- Covers one half of a two-finger robot gripper; an opposite half meets it at the middle plane.
- Datum: x from the middle plane outward, z from the arm's tool face toward the fingers, y sideways.
- Frame: a flat plate with its face at x = 17. M2 threads, 5 mm deep, at y = ±23, z = 27; y = ±27, z = 54; y = ±27, z = 80. The screws are M2 × 6.
- A 36 × 50 mm circuit board lies on the frame, centred at z = 54.
- Coupling: its end face is at z = 3. On it, at x = 31.5 and y = 0, stands an M6 screw head 10.5 mm across.
- Cranks, 6 mm to each side of the middle plane, swing out sideways beyond z = 55. Finger parts up to 12 mm from it pass beyond z = 93.
- A cable socket with a hexagon neck, 8 mm across flats, is held between the halves at z = 33, on the +y side.
- Knocks and hands, dry indoors. 600 a year.

The cover is a thin, rounded, visible shell, so it is moulded in ABS with a 2 mm wall. The side walls taper, from about 2.2 mm near the fingers to 1.5 mm at the coupling, and ABS fills both. To keep the tool to two plates without slides, every opening in the sides and ends starts at the middle plane: the side slots for the fingers, the half hexagon for the socket and the open end at the coupling. The sides have 1.5° of draft.

The shell is 26 mm deep, which clears the coupling's screw head by 0.25 mm, and about 85 mm wide at its broadest. The side slots open to 6.8 mm from the middle plane for the cranks, and to 17.5 mm beyond z = 93 for the wider finger parts. The half hexagon grips the socket's neck, so the socket cannot turn when a plug is pushed in.

Six bosses stand on the frame plate at x = 17. Each keeps 1.5 mm of plastic under a sunk screw head, so an M2 × 6 screw enters the frame by 4.5 mm. The screws go in dry, because threadlocker cracks ABS. The edge stops 0.15 mm short of the middle plane, and the bosses, not the rims, set the position.

The part in CadQuery (millimetres):

```python
"""Front cover. It is drawn lying on the middle plane: x, y and z here are the brief's y, z and x."""

import math
import cadquery as cq

COUPLING_TOP = 3
FRAME_GAP = 24
FRAME_T = 5
COVER_X, COVER_WALL, COVER_EDGE, COVER_CORNER, COVER_DRAFT, COVER_GAP = 26, 2, 11, 14, 1.5, 0.15
COVER_SIDE = ((32, -12), (42.5, 62), (38, 108))  # three points of its arc
COVER_SCREWS = tuple((side * y, z) for y, z in ((23, 27), (27, 54), (27, 80)) for side in (1, -1))
COVER_SLOT = ((-1, 54), (6.8, 55), (6.8, 73), (17.5, 93), (17.5, 120), (-1, 120))  # the brief's x and z
INLET_Z = 33
INLET_D = 8
CLEARANCE = {2: 2.4, 2.5: 2.9, 3: 3.4, 4: 4.5, 5: 5.5, 6: 6.6}


def cover_body(depth=0):
    """Half of the gripper's skin, from the middle plane up; with a depth, the room inside it."""
    start, widest, end = COVER_SIDE
    side = [(start[0] - depth, start[1] - depth), (widest[0] - depth, widest[1]), (end[0] - depth, end[1] - depth)]
    other = [(-x, y) for x, y in side]
    outline = (
        cq.Sketch()
        .arc(side[0], side[1], side[2])
        .segment(side[2], other[2])
        .arc(other[2], other[1], other[0])
        .segment(other[0], side[0])
        .assemble()
        .vertices(">Y")
        .fillet(COVER_CORNER - depth)
        .reset()
    )
    return (
        cq.Workplane("XY")
        .placeSketch(outline)
        .extrude(COVER_X - depth, taper=COVER_DRAFT)
        .faces(">Z")
        .edges("not <Y")
        .fillet(COVER_EDGE - depth)
    )


def cones(r, z0, z1, degrees):
    """A cone at each screw, widening upwards."""
    top = r + (z1 - z0) * math.tan(math.radians(degrees))
    cone = cq.Solid.makeCone(r, top, z1 - z0, cq.Vector(0, 0, z0))
    return cq.Workplane("XY").pushPoints(COVER_SCREWS).eachpoint(lambda loc: cone.moved(loc))


seat = FRAME_GAP / 2 + FRAME_T

# The fingers' slot, the socket's notch and the open end at the coupling.
slot = (
    cq.Workplane("YZ", origin=(-60, 0, 0))
    .polyline([(z, x) for x, z in COVER_SLOT])
    .close()
    .extrude(120)
    .edges("|X")
    .edges(cq.selectors.BoxSelector((-70, 50, 0), (70, COVER_SIDE[2][1], 30)))
    .fillet(4)
)
notch = (
    cq.Workplane("YZ", origin=(30, INLET_Z, 0))
    .polygon(6, 2 * INLET_D / math.sqrt(3))
    .extrude(120)
)
end = (
    cq.Workplane("YZ", origin=(-60, 0, 0))
    .polyline([(COUPLING_TOP + 0.1, -1), (COUPLING_TOP + 0.6, 28), (-20, 28), (-20, -1)])
    .close()
    .extrude(120)
)
below = cq.Workplane("XY").workplane(offset=COVER_GAP).rect(300, 300).extrude(-5)

result = (
    cover_body()
    .cut(cover_body(COVER_WALL))
    .union(cones(3.4, seat, COVER_X - 1, 1))
    .cut(cones(2.1, seat + 1.5, COVER_X + 1, 1))
    .cut(cones(CLEARANCE[2] / 2, seat, seat + 2, 1))
    .cut(slot)
    .cut(notch)
    .cut(end)
    .cut(below)
)
```
